- Fixed disc between the stages of a vacuum fan. It separates the first impeller from eight return vanes, so that air goes out round its edge and comes back inward along the vanes.
- Datum: the face of the inner shell that carries the vanes; distances run from it toward the first impeller, on the shaft axis.
- Vanes: 0.6 mm steel, 9 high, running from radius 25.1 to 62.1. Each has two lugs 6 mm long, centred at radii 35.1 and 56.2, the outer one 23.2° further round, on an arc of radius 35 whose centre is 35 mm off the shaft.
- Impeller: 122 mm across, back face at 11.3, rivet heads to 10.9, spinning at up to 23,800 rpm.
- A spinning spacer flange, 24 mm across, lies from 8.8 to 11.3.
- The surrounding shell has a bore of 142.8 mm.
- Damp air. 300,000 a year.

A flat disc does this job, so it is pierced and blanked in one stroke of a compound die from 0.6 mm galvanised steel, which stands damp air.

Its diameter is a balance. At 126 mm it covers the vanes' outer ends at radius 62.1, and still leaves 8.4 mm to the shell. That ring is about 3,550 mm², ample for air making a full turn.

The 26 mm hole clears the spinning flange by 1 mm all round, which keeps the leak back to the impeller small. Sixteen slots, 0.93 mm wide and 6.93 long, take the vanes' lugs. The slots are straight, but each lug bows by 0.13 mm over its 6 mm and so needs 0.73 mm. Slots 0.8 mm wide would leave only 0.07 mm of play, too little for all of them to enter together before riveting; 0.93 mm gives 0.2 mm of play. The inner shell's slots take the same vanes, so its designer is asked to make them 0.93 mm wide too. Lying from 9 to 9.6, the disc leaves room for rivet heads 0.4 mm high, with 0.9 mm between them and the impeller's.

The part in FreeCAD (millimetres):

```python
"""Baffle. z = 0 is its face toward the first impeller, 9.6 from the brief's datum; z runs toward the vanes."""

import FreeCAD as App
import Part
from FreeCAD import Vector

SHEET = 0.6
BLADES = 8
VANE = (35, 35, -138, -55, SHEET, (0.22, 0.78))
LUG_W = 6
LUG_PLAY = 0.2
BAFFLE_D, BAFFLE_HOLE = 126, 26


def turn(angle):
    return App.Placement(Vector(0, 0, 0), App.Rotation(Vector(0, 0, 1), angle))


def shift(x):
    return App.Placement(Vector(x, 0, 0), App.Rotation())


def lug_places(curve):
    """Where the lugs of all blades stand, each with x across its blade."""
    centre, r, first, last, _, lugs = curve
    return [
        turn(360 * k / BLADES)
        * shift(centre)
        * turn(first + f * (last - first))
        * shift(r)
        for k in range(BLADES)
        for f in lugs
    ]


def lug_slots(curve, depth):
    _, r, *_, sheet, _ = curve
    bow = LUG_W**2 / (8 * r)  # the lugs are curved, the slots straight
    width = sheet + bow + LUG_PLAY
    x, y = width / 2, LUG_W / 2
    outline = Part.Wire([
        Part.LineSegment(Vector(x, -y, 0), Vector(x, y, 0)).toShape(),
        Part.Arc(Vector(x, y, 0), Vector(0, y + x, 0), Vector(-x, y, 0)).toShape(),
        Part.LineSegment(Vector(-x, y, 0), Vector(-x, -y, 0)).toShape(),
        Part.Arc(Vector(-x, -y, 0), Vector(0, -y - x, 0), Vector(x, -y, 0)).toShape(),
    ])
    slot = Part.Face(outline).extrude(Vector(0, 0, depth))
    return [slot.transformed(place.toMatrix()) for place in lug_places(curve)]


d = BAFFLE_D
hole = BAFFLE_HOLE
thick = SHEET
curve = VANE

disc = Part.makeCylinder(d / 2, thick)
result = disc.cut([Part.makeCylinder(hole / 2, thick)] + lug_slots(curve, thick))
Part.show(result)
```
